This open-topped housing keeps a pool robot's battery and two track motors dry at 4 m depth (0.4 bar); 20,000 a year. With x forward from the robot's centre, y across and z above the pool floor, it stands on the hull's floor at z 15, which has holes at x 0 and 46, y ±112. A cover closes it at z 137, with a 3 mm seal cord and sixteen 3.9 mm screws. The battery, 57 × 145 × 39 mm, lies flat, centred at x 23, under a clamp screwed down at y ±83. The motors, 37 mm across and 98 mm long, lie along y at x 58.4, z 111.5. Their faces are at y ±135.5, with four M3 holes on a 31 mm circle. Their 8 mm shafts pass out through a 688 bearing and an 8 × 19 × 7 seal that ends at y ±162, and carry 88 N sideways at y ±171.5. A brush vault of 61.5 mm radius about x 124.7, z 53.5 must stay clear.

Outside pressure and side loads on the shafts decide this box. Glass-filled polypropylene is stiff, takes up no water and resists chlorine. It is injection moulded, with the core drawn upward.

Walls are 3.5 mm thick. The long wall behind the battery is flat and 110 mm high, so six outside ribs stiffen it; as a strip it reaches about 30 MPa at 0.4 bar. The opposite wall slopes back at 45° and clears the brush vault by nearly 2 mm.

The end walls are 4.5 mm thick at the motors. Each has a boss with the seal at its mouth and the bearing just behind, so the shaft stays true under the lips. The bearing takes about 88 × 36/16.5 = 190 N. Seats for O-rings under the motor screws close those leaks.

The rim's groove is 2.3 mm deep and squeezes the cord by 23%. All cover screws lie outside it. Low ribs and two end walls locate the battery, and posts inside carry its clamp.

The model, in CadQuery:

```python
"""Motor box."""

from math import cos, radians, sin, tan
import cadquery as cq

SIDES = (-1, 1)
UP, DOWN = (0, 0, 1), (0, 0, -1)
WALL = 3.0
DRAFT = 0.6
PILOT = 3.1
BOSS = 8.0
AXLE_X, AXLE_Z = 100.0, 87.5
MODULE = 2.0
RING_TEETH = 60
PINION_TEETH = 12
MOTOR_ANGLE = 150.0
MOTOR_X = AXLE_X + MODULE * (RING_TEETH - PINION_TEETH) / 2 * cos(radians(MOTOR_ANGLE))
MOTOR_Z = AXLE_Z + MODULE * (RING_TEETH - PINION_TEETH) / 2 * sin(radians(MOTOR_ANGLE))
BODY_R = 75.5
FLOOR_Z = AXLE_Z - BODY_R
BOX_X, BOX_Y, BOX_Z, BOX_STEP, BOX_WALL, BOX_FLANGE, BOX_CORNER = (-14.0, 84.0), 139.5, (27.0, 137.0), (58.0, 76.5), 3.5, 11.0, 6.5
BOX_FEET = [(x, s * 112) for x in (0, 46) for s in SIDES]
COVER_SCREWS = [(x, 44 * k) for x in (BOX_X[0] - 6.5, BOX_X[1] + 6.5) for k in range(-3, 4)] + [(x, s * (BOX_Y + 6.5)) for x in (25,) for s in SIDES]
BOX_RIBS = [44 * k + 22 for k in range(-3, 3)]
SEAL_GROOVE = 2.3
MOTOR_Y = 135.5
MOTOR_D = 37.0
MOTOR_PCD = 31.0
MOTOR_PILOT = 12.0
LIP_D = 19.0
LIP_W = 7.0
LIP_BOSS = 23.4
LIP_Y = 162.0
BEARING_D = 16.0
BEARING_SUNK = 12.5
BATTERY, BATTERY_X, CLAMP_Y = (57.0, 145.0, 39.0), 23.0, 83.0  # twelve 18650 cells
PAD_FITTED = 2.0
CLAMP_FOOT = 14.0
CLAMP_Z = BOX_Z[0] + BOX_WALL + BATTERY[2] + PAD_FITTED


def slope(angle):
    return tan(radians(angle))


def post(at, d, length, way=UP, draft=DRAFT):
    """A boss, d across at its start; it narrows along way, or widens if the draft is negative."""
    return cq.Workplane(obj=cq.Solid.makeCone(d / 2, d / 2 - length * slope(draft), length, cq.Vector(*at), cq.Vector(*way)))


def turned(points, at, way):
    """An (r, height) outline revolved about the axis that runs from at along way."""
    x_dir = cq.Vector(1, 0, 0)
    plane = cq.Plane(at, x_dir, x_dir.cross(cq.Vector(*way)))
    return cq.Workplane(plane).polyline(points).close().revolve(360, (0, 0, 0), (0, 1, 0))


def pilot(at, depth, way=UP, d=PILOT):
    """The cored hole for a thread-forming screw, with its lead-in."""
    return turned([(0, 0), (d / 2 + 0.4, 0), (d / 2 + 0.07, 0.6), (d / 2 + 0.07 - depth * slope(0.55), depth), (0, depth)], at, way)


def pad(x0, x1, y0, y1, z0, z1, draft):
    """A block of these sizes at z0 that narrows toward z1, which may lie below."""
    width, depth, inset = abs(x1 - x0), abs(y1 - y0), abs(z1 - z0) * slope(draft)
    return (
        cq.Workplane("XY", origin=((x0 + x1) / 2, (y0 + y1) / 2, z0))
        .rect(width, depth)
        .workplane(offset=z1 - z0)
        .rect(width - 2 * inset, depth - 2 * inset)
        .loft(ruled=True)
    )


def across(outline, y):
    """A side view, as (x, z) corners, drawn from -y to y."""
    return cq.Workplane("XZ").polyline(outline).close().extrude(y, both=True)


def box_plan(grow):
    return cq.Sketch().rect(BOX_X[1] - BOX_X[0] + 2 * grow, 2 * (BOX_Y + grow)).vertices().fillet(BOX_CORNER + grow)


def box_band(z0, z1, grow0, grow1):
    return (
        cq.Workplane("XY", origin=((BOX_X[0] + BOX_X[1]) / 2, 0, z0))
        .placeSketch(box_plan(grow0), box_plan(grow1).moved(cq.Location(cq.Vector(0, 0, z1 - z0))))
        .loft(ruled=True)
    )


def box_body(inset):
    """The box slopes back over the brush's bay."""
    (z0, z1), (x, z) = BOX_Z, BOX_STEP
    body = box_band(z0 + inset, z1 + inset, -inset - (z1 - z0) * slope(DRAFT), -inset)
    return body.cut(across([(x - inset - 1, 0), (x - inset, z + inset * 0.4), (x + 50 - inset, z + 50 + inset * 0.4), (x + 50, 0)], 160))


def motor_holes(face, length):
    """Pilot and screw holes of a motor's face, with a seat for an O-ring under each head."""
    start = face.workplane(offset=-1)
    bore = start.circle((MOTOR_PILOT + 0.1) / 2).extrude(length + 2)
    screws = start.polarArray(MOTOR_PCD / 2, 45, 360, 4).circle(3.2 / 2).extrude(length + 2)
    seats = face.workplane(offset=length - 0.8).polarArray(MOTOR_PCD / 2, 45, 360, 4).circle(5.36 / 2).extrude(2)
    return bore, screws, seats


def lip_boss(z0, z1, at, way):
    """The housing of a shaft seal, from the wall at z0 to its mouth at z1, and behind the seal, of a ball bearing."""
    r, seat = LIP_D / 2, BEARING_D / 2 - 0.02
    behind = [(seat + 0.4, z1 - LIP_W), (seat, z1 - LIP_W - 0.5), (seat, z1 - BEARING_SUNK), (7.4, z1 - BEARING_SUNK), (7.3, z0 - 0.5)]
    return turned([(LIP_BOSS / 2 + 0.1, z0 - 0.5), (LIP_BOSS / 2 - 0.12, z1), (r + 0.4, z1), (r - 0.03, z1 - 0.6), (r - 0.03, z1 - LIP_W), *behind], at, way)


def seal_ring(z0, z1, inner, outer):
    return box_band(z0, z1, outer, outer).cut(box_band(z0 - 1, z1 + 1, inner, inner))


MOTOR_WALL, SEAL_LINE, FLANGE_T = 4.5, 0.2, 4.4


def make_motor_box():
    (z0, z1), floor = BOX_Z, BOX_Z[0] + BOX_WALL
    box = box_body(0).union(box_band(z1 - FLANGE_T, z1, BOX_FLANGE - 0.1, BOX_FLANGE))

    # stiffen the long wall against the water
    wedge = across([(BOX_X[0] - BOX_FLANGE + 0.5, z1 - 1), (BOX_X[0] + 2, z1 - 1), (BOX_X[0] + 2, z0 + 1), (BOX_X[0] - 1, z0 + 1)], BOX_Y)
    for y in BOX_RIBS:
        box = box.union(wedge.intersect(pad(-40, 0, y - 1.8, y + 1.8, z1, z0, 0.55)))

    box = box.cut(box_body(BOX_WALL))
    box = box.cut(seal_ring(z1 - SEAL_GROOVE, z1 + 1, SEAL_LINE - 2, SEAL_LINE + 2))

    for x, y in COVER_SCREWS:
        box = box.union(post((x, y, z1 - 1), BOSS - 0.4, 12, DOWN, 1)).cut(pilot((x, y, z1), 13, DOWN))
    for x, y in BOX_FEET:
        box = box.union(post((x, y, z0 + 1), 9, z0 + 1 - FLOOR_Z - WALL, DOWN, 1)).cut(pilot((x, y, FLOOR_Z + WALL), 12.5))

    for side in SIDES:
        at, way = (MOTOR_X, side * MOTOR_Y, MOTOR_Z), (0, side, 0)
        face = cq.Workplane(cq.Plane(at, (1, 0, 0), way))
        # lands under the screws set the motor square
        for x in (-11, 11):
            box = box.union(cq.Workplane("XY", origin=(MOTOR_X + x, side * (MOTOR_Y + 1), MOTOR_Z - 3.5)).box(5.2, 2, 35))
        box = box.union(post((MOTOR_X, side * (MOTOR_Y + 2), MOTOR_Z), MOTOR_D + 2, MOTOR_WALL - 2, way, 2))
        box = box.union(lip_boss(MOTOR_WALL, LIP_Y - MOTOR_Y, at, way))
        for hole in motor_holes(face, MOTOR_WALL):
            box = box.cut(hole)

        # battery's pocket
        box = box.union(pad(BOX_X[0] + 2, BOX_STEP[0] - 2, side * (BATTERY[1] / 2 + 0.3), side * (BATTERY[1] / 2 + 2.8), floor - 1, floor + 25, DRAFT))
        # low, where the walls don't bow
        for x0, x1 in ((BOX_X[0] + 2.5, BATTERY_X - BATTERY[0] / 2 - 0.5), (BATTERY_X + BATTERY[0] / 2 + 0.5, BOX_STEP[0] - 2)):
            box = box.union(pad(x0, x1, side * 48, side * 50.4, floor - 1, floor + 8, DRAFT))

        clamp = (BATTERY_X, side * CLAMP_Y, CLAMP_Z - CLAMP_FOOT)
        box = box.union(post(clamp, BOSS, CLAMP_Z - CLAMP_FOOT - floor + 1, DOWN, -DRAFT))
        box = box.cut(pilot(clamp, CLAMP_Z - CLAMP_FOOT - floor - 1, DOWN))
    return box


result = make_motor_box()
```
